Design the rear wall of a portable indoor water chiller (3,000 a year), which comes off with its two fans and all connections. In mm, x from its centreline seen from outside, z from the ground: 144-bore fans at z 103 and 255, with M4 screws on a 162 circle at 0, 180, ±56°; at z 352, M14 hose fittings at x -105 and -45, a GX16 socket at 4 and a 27.1×31.6 mains inlet at 93 with M3 screws 40 apart; a 16.6×14 oval drain neck at (-122, 29); a sight tube at x -112, marked at z 210 and 265, on M4 screws 26×98 apart round z 244. The cover, 287.6 wide inside under a roof at 399.8, has screw holes at z 29, 196, 363 and mid-roof; the base's underside, at 12, has M4 threads at x 0, ±115, all 11 behind the panel's face.

The wall must hold the fans and connections, close the case and come off in one piece. At 3,000 a year I punch it on a turret from 1.21 mm steel, bend it on a brake and powder coat it, so no press tool is needed. A 20 mm flange on each edge stiffens the sheet, which the two fan openings leave with a web of only 152 - 144 = 8 mm between them. The side and top flanges carry M4 threads in drawn collars 2.4 mm long, about three turns where plain sheet would give under two. The bottom flange passes under the base and has 4.5 mm clearance holes, so its screws come out from below with the fans in place. The drain's hole is a 17 × 14.4 mm oval, so the fitting can turn less than 10° either way. An 89 × 8 mm slot shows the sight tube past both level marks, which are stamped beside it.

CAD program (CadQuery, mm):

```python
"""Rear panel. x is as in the brief; y is the height from the ground, the brief's z; here z points outward from the outer face."""

from math import cos, radians, sin
import cadquery as cq

WIDTH = 290
TOP = 401
T = 1.21  # all sheet steel; the inside radius of bends is the same
FLANGE = 20
COLLAR = 1.2
COATS = 0.2  # room for the powder on two faces
FOOT_H = 12
BOTTOM = FOOT_H - T
INNER = WIDTH / 2 - T - COATS
SCREW_IN, SCREW_ZS = 11, (29, 196, 363)  # cover screws in the panels
PANEL_XS = (-115, 0, 115)  # screws from below, so that the panels come off with fans and electrics
PORT_Z, INLET_X, OUTLET_X, ALARM_X, MAINS_X = 352, -105, -45, 4, 93
MAINS_CUT, MAINS_PITCH = (27.5, 32), 40  # IEC 60320 C14 with fuse drawer
DRAIN_X, DRAIN_Z = -122, 29
GAUGE_X, GAUGE_Z, GAUGE_SLOT, GAUGE_PITCH = -112, 244, (89, 8), (26, 98)
LEVEL_ZS, LEVEL_TICK = (210, 265), (6, 0.8)
FAN_ZS = (103, 255)
FAN_PCD = 162
FAN_BORE = 144
FAN_ANGLES = (0, 180, 56, -56)
BULKHEAD = 14
BULKHEAD_PLAY, DRAIN_KEY = 0.4, 16.6  # an oval neck keeps the drain from turning with its cap


def grid(dx, dy, x=0, y=0):
    return [(x + i * dx / 2, y + j * dy / 2) for i in (-1, 1) for j in (-1, 1)]


def polar(r, angles, x=0, y=0):
    return [(x + r * cos(radians(a)), y + r * sin(radians(a))) for a in angles]


FAN_SCREWS = [p for z in FAN_ZS for p in polar(FAN_PCD / 2, FAN_ANGLES, 0, z)]
GAUGE_SCREWS = grid(*GAUGE_PITCH, GAUGE_X, GAUGE_Z)


def folded(plane, origin, length, low, high):
    """Bent sheet with two flanges, reaching half its length to each side of the plane."""
    return (
        cq.Workplane(plane, origin=origin)
        .moveTo(low, -FLANGE)
        .lineTo(low, -2 * T)
        .tangentArcPoint((2 * T, 2 * T))
        .lineTo(high - 2 * T, 0)
        .tangentArcPoint((2 * T, -2 * T))
        .lineTo(high, -FLANGE)
        .lineTo(high - T, -FLANGE)
        .lineTo(high - T, -2 * T)
        .tangentArcPoint((-T, T))
        .lineTo(low + 2 * T, -T)
        .tangentArcPoint((-T, -T))
        .lineTo(low + T, -FLANGE)
        .close()
        .extrude(length / 2, both=True)
    )


def collars(body, d, plane, origin, places, way=1):
    """Extruded and tapped holes; the plane is the sheet's outer face, and way is -1 if its normal points inward."""
    depth = -way * (T + COLLAR)
    necks = cq.Workplane(plane, origin=origin).pushPoints(places).circle((d + T) / 2).extrude(depth)
    bores = cq.Workplane(plane, origin=origin).pushPoints(places).circle(d / 2).extrude(depth)
    return body.union(necks).cut(bores)


def blank_panel():
    low, high = BOTTOM, TOP - T
    panel = folded("XZ", (0, (low + high) / 2, 0), high - low - 4 * T, -INNER, INNER).union(
        folded("YZ", (0, 0, 0), 2 * INNER - 4 * T, low, high)
    )
    for s in (-1, 1):
        panel = collars(panel, 4, "YZ", (s * INNER, 0, 0), [(z, -SCREW_IN) for z in SCREW_ZS], s)
    panel = collars(panel, 4, "XZ", (0, high, 0), [(0, -SCREW_IN)], -1)
    return panel.cut(
        cq.Workplane("XZ", origin=(0, low, 0))
        .pushPoints([(x, -SCREW_IN) for x in PANEL_XS])
        .circle(4.5 / 2)
        .extrude(-T)
    )


panel = collars(
    blank_panel(), 3, "XY", (0, 0, 0), [(MAINS_X + s * MAINS_PITCH / 2, PORT_Z) for s in (-1, 1)]
)

result = (
    panel.copyWorkplane(cq.Workplane("XY"))
    .pushPoints([(0, z) for z in FAN_ZS])
    .circle(FAN_BORE / 2)
    .cutBlind(-T)
    .pushPoints(FAN_SCREWS + GAUGE_SCREWS)
    .circle(4.5 / 2)
    .cutBlind(-T)
    .pushPoints([(INLET_X, PORT_Z), (OUTLET_X, PORT_Z)])
    .circle((BULKHEAD + BULKHEAD_PLAY) / 2)
    .cutBlind(-T)
    .pushPoints([(DRAIN_X, DRAIN_Z)])
    .slot2D(DRAIN_KEY + BULKHEAD_PLAY, BULKHEAD + BULKHEAD_PLAY)
    .cutBlind(-T)
    .pushPoints([(ALARM_X, PORT_Z)])
    .circle((16.2 + COATS) / 2)  # GX16
    .cutBlind(-T)
    .pushPoints([(MAINS_X, PORT_Z)])
    .rect(*MAINS_CUT)
    .cutBlind(-T)
    .pushPoints([(GAUGE_X, GAUGE_Z)])
    .slot2D(*GAUGE_SLOT, 90)
    .cutBlind(-T)
    .pushPoints([(GAUGE_X + s * (GAUGE_SLOT[1] / 2 + 5), z) for s in (-1, 1) for z in LEVEL_ZS])
    .rect(*LEVEL_TICK)
    .cutBlind(-0.2)
)
```
